On each side of a small household robot, a cover has two screws that must be hidden yet reachable for service, and this part hides them; at two per robot that is 120,000 a year. Taking the cover's middle and the floor as datum, it sits in a 0.5 mm deep trapezoid seat, 21 mm wide at z 10 and 11 mm wide at z 19.5, with 3 mm upper corners and 0.1 mm clearance all round. The seat's floor has a 2 mm hole at z 17.6 through 1.8 mm of wall, and two 4.6 mm screw wells at 5 mm either side, z 14, with 2.6 mm free above the screw heads; the part may stand no more than 1.3 mm above the cover's face, must stay on when a pet rubs against it, and must come off undamaged.

Silicone lets the plug hold by its own stretch and peel off again, which a rigid clip of this size would not survive many times. It is pressed in a mould that parts on its back, and the soft barb strips out without a slide.

The trapezoid fills the seat and rises 1.2 mm above the cover, with sides sloped at 45 degrees so that little catches on it. A stud goes through the 2 mm hole. Its neck is as long as the wall is thick, 1.8 mm, and its barb is 2.8 mm across, so it grips behind the wall.

One stud alone would let the lower corners lift. Two stoppers, 5 mm across, are therefore squeezed into the 4.6 mm screw wells. They are 2 mm deep and stay clear of the screw heads.

The model, in CadQuery:

```python
"""Trim plug, as it sits on the left cover.

x runs to the left from the robot's middle, so the cover's face lies at x = 46.9; y runs from the cover's middle, and z from the floor.
"""

import cadquery as cq

WALL = 1.5
WELL_D = 4.6  # takes a screw's head
COVER_IN = 45.4
BADGE_BASE, BADGE_TOP, BADGE_Z, BADGE_H, BADGE_RISE = 21, 11, 10, 9.5, 1.2
COVER_PAD_T, BADGE_SINK, STUD_D, STUD_Z, BARB = 0.8, 0.5, 2, 17.6, 0.4
COVER_SCREW_Y = 5
COVER_SCREW_Z = 14


def turned(points, origin):
    """A solid of revolution that points to -x from origin, from (radius, depth) points."""
    return (
        cq.Workplane("XY", origin=origin)
        .polyline([(-depth, radius) for radius, depth in points])
        .close()
        .revolve(360, (0, 0), (1, 0))
    )


def badge_outline():
    """The plug's trapezoid."""
    top = BADGE_Z + BADGE_H
    return (
        cq.Sketch()
        .polygon([
            (-BADGE_BASE / 2, BADGE_Z),
            (BADGE_BASE / 2, BADGE_Z),
            (BADGE_TOP / 2, top),
            (-BADGE_TOP / 2, top),
            (-BADGE_BASE / 2, BADGE_Z),
        ])
        .vertices(">Y")
        .fillet(3)
    )


def make_trim_plug():
    """The trapezoid on a side cover. Peeled off, it bares the cover's two screws."""
    step = COVER_IN + WALL
    face = cq.Workplane("YZ", origin=(step, 0, 0))
    plug = face.placeSketch(badge_outline()).extrude(BADGE_RISE, taper=45)
    plug = plug.union(face.placeSketch(badge_outline()).extrude(-BADGE_SINK))

    # a barbed stud
    neck, wall = STUD_D / 2 - 0.05, WALL + COVER_PAD_T - BADGE_SINK
    plug = plug.union(turned(
        [(0, 0), (neck, 0), (neck, wall), (STUD_D / 2 + BARB, wall), (STUD_D / 2 + BARB, wall + 0.3), (0.7, wall + 1.4), (0, wall + 1.4)],
        (step - BADGE_SINK, 0, STUD_Z),
    ))

    for y in (COVER_SCREW_Y, -COVER_SCREW_Y):  # stoppers, squeezed into the wells
        plug = plug.union(turned(
            [(0, 0), (WELL_D / 2 + 0.2, 0), (WELL_D / 2 + 0.2, 1.5), (WELL_D / 2 - 0.3, 2), (0, 2)],
            (step - BADGE_SINK, y, COVER_SCREW_Z),
        ))
    return plug


result = make_trim_plug()
```
